Three phases at 480 V are clamped by one earthed M10 bolt with 11 kN. Two identical insulators separate the middle phase from the outer ones; the gap for each is 9 mm.

All metal is 6 mm thick, with 24 mm holes on the bolt's axis. The middle phase is 24 mm thick in all, and the two insulators line its hole from both sides. On the other side lies a 40 mm strap running across, then a 55 mm bar running upward, in one place with a 6 mm spacer between. That stack is 18 or 12 mm thick. A cap's collar, 17.5 mm long, enters its hole from the far side; the collar's bore widens from 18.6 to 19.2 mm toward you. The bolt wears a 14 mm sleeve.

Hold strap and bar square while the joint is loose. Between phases keep 25.4 mm through air and 50.8 over surfaces. Other live parts start 60 mm below the axis and 73 mm to each side. 4,000 a year.

The 9 mm gap is filled by a 3 mm skirt with pads 5 mm high on the middle phase's side and 1 mm on the other. Against the strap's flat face the pad carries 11 kN over about 1,480 mm², or 7.4 MPa.

The skirt is 104 × 116 mm. The way through air round its side is about 25 mm out to the rim, 3 across it and 1 to the strap: 29 mm. It ends 2 mm short of the parts below.

A collar 11.5 mm long lines half of the middle hole. On the other side a spigot of 18.8 mm rises from a well 6 mm deep, which takes the collar's end at the thinner stack. The spigot nests in that collar, which lengthens the way over the surface inside the joint. I estimate 51 mm there, to be measured.

Two pegs and a ledge, 40.4 mm apart, hold the strap. Two keys 18 mm high flank the bar, and still reach it behind the spacer.

BMC is compression moulded, and creeps little under a bolt.

CAD program (CadQuery, mm):

```python
"""Joint insulator. Its collar lines half the hole of the middle phase. At its back, a side strap lies between pegs and a ledge, and two keys flank the bar."""

from math import radians, tan
import cadquery as cq

SIDES = (-1, 1)
DRAFT = 1
MARK_DEEP = 0.15  # of ejector pins
BAR_W = 55
BAR_T = 6
PLAY = 0.4  # on the diameter of sleeves and collars, and across the strap; the bar has only what the draft of the keys gives
END_GAP = 0.5
JOINT_HOLE = 24
JOINT_SPIGOT = 18.8
JOINT_SLEEVE = 14
LONG_COLLAR, SHORT_COLLAR = 3 * BAR_T - END_GAP, 2 * BAR_T - END_GAP
SKIRT, SKIRT_CORNER, SKIRT_T, SKIRT_EDGE = (104, 116), 16, 3, 1
SKIRT_MARK, SKIRT_MARKS = 6, [(s * 43.5, e * 24.5) for s in SIDES for e in SIDES]
PAD = (54, 59)
PAD_CORNER = 2
PAD_BLEND = 1.5
PAD_HIGH = 5
PEG_PAD_HIGH = 1
SIDE_STRAP_W, PEG, PEG_HIGH, PEG_X = 40, 7, 6.5, 11
PEGS = [(s * PEG_X, -(SIDE_STRAP_W + PEG + PLAY) / 2) for s in SIDES]
KEY_FROM, KEY_TO, KEY_T, KEY_HIGH = (SIDE_STRAP_W + PLAY) / 2, 50, 7, 18


def rounded(width, height):
    """A rectangle with the pad's corner radius."""
    return cq.Sketch().rect(width, height).vertices().fillet(PAD_CORNER)


def drafted(d, high, place, up=1, opens=False):
    """A moulded boss or bore that rises from diameter d and narrows, or opens, by the draft."""
    end = d / 2 + (1 if opens else -1) * high * tan(radians(DRAFT))
    return cq.Workplane(obj=cq.Solid.makeCone(d / 2, end, high, cq.Vector(*place), cq.Vector(0, 0, up)))


def marks(places, d, z):
    """The shallow round marks that ejector pins leave in a face."""
    return cq.Workplane("XY", origin=(0, 0, z)).pushPoints(places).circle(d / 2).extrude(-MARK_DEEP)


def joint_plate(pad_high):
    """A skirt about z = 0, with a pad of that height in front."""
    top = SKIRT_T / 2
    skirt = (
        cq.Workplane("XY")
        .box(*SKIRT, SKIRT_T)
        .edges("|Z")
        .chamfer(SKIRT_CORNER)
        .faces("|Z")
        .edges()
        .fillet(SKIRT_EDGE)
    )
    pad = cq.Workplane("XY", origin=(0, 0, top)).placeSketch(rounded(*PAD)).extrude(pad_high, taper=5 * DRAFT)
    x, y = PAD[0] / 2 + 1, PAD[1] / 2 + 1
    foot = cq.selectors.BoxSelector((-x, -y, top - 0.1), (x, y, top + 0.1), boundingbox=True)
    plate = skirt.union(pad).edges(foot).fillet(PAD_BLEND)
    return plate.cut(marks(SKIRT_MARKS, SKIRT_MARK, top))


front = SKIRT_T / 2 + PAD_HIGH
back = cq.Plane(origin=(0, 0, -SKIRT_T / 2), xDir=(-1, 0, 0), normal=(0, 0, -1))
tip = BAR_T - SKIRT_T / 2 - PEG_PAD_HIGH - LONG_COLLAR
well = tip + LONG_COLLAR

insulator = joint_plate(PAD_HIGH)
insulator = insulator.union(
    cq.Workplane(back).placeSketch(rounded(*PAD)).extrude(PEG_PAD_HIGH, taper=5 * DRAFT)
)
for x, y in PEGS:
    insulator = insulator.union(drafted(PEG, PEG_HIGH, (x, y, -SKIRT_T / 2), up=-1))

for s in SIDES:
    key = rounded(KEY_T, KEY_TO - KEY_FROM).moved(
        cq.Location(cq.Vector(s * (BAR_W + KEY_T) / 2, (KEY_FROM + KEY_TO) / 2, 0))
    )
    insulator = insulator.union(cq.Workplane(back).placeSketch(key).extrude(KEY_HIGH, taper=DRAFT))

ledge = (
    cq.Workplane(back)
    .center(0, KEY_FROM + KEY_T / 2)
    .rect(BAR_W + KEY_T, KEY_T)
    .extrude(PEG_HIGH, taper=DRAFT)
)

result = (
    insulator.union(ledge)
    .union(drafted(JOINT_HOLE - PLAY, SHORT_COLLAR, (0, 0, front)))
    # a spigot in a well, over which the collar of a cap goes
    .cut(drafted(JOINT_HOLE - PLAY, BAR_T, (0, 0, well), up=-1, opens=True))
    .union(drafted(JOINT_SPIGOT, LONG_COLLAR, (0, 0, well), up=-1))
    .cut(drafted(JOINT_SLEEVE + PLAY, front + SHORT_COLLAR - tip, (0, 0, tip), opens=True))
)
```
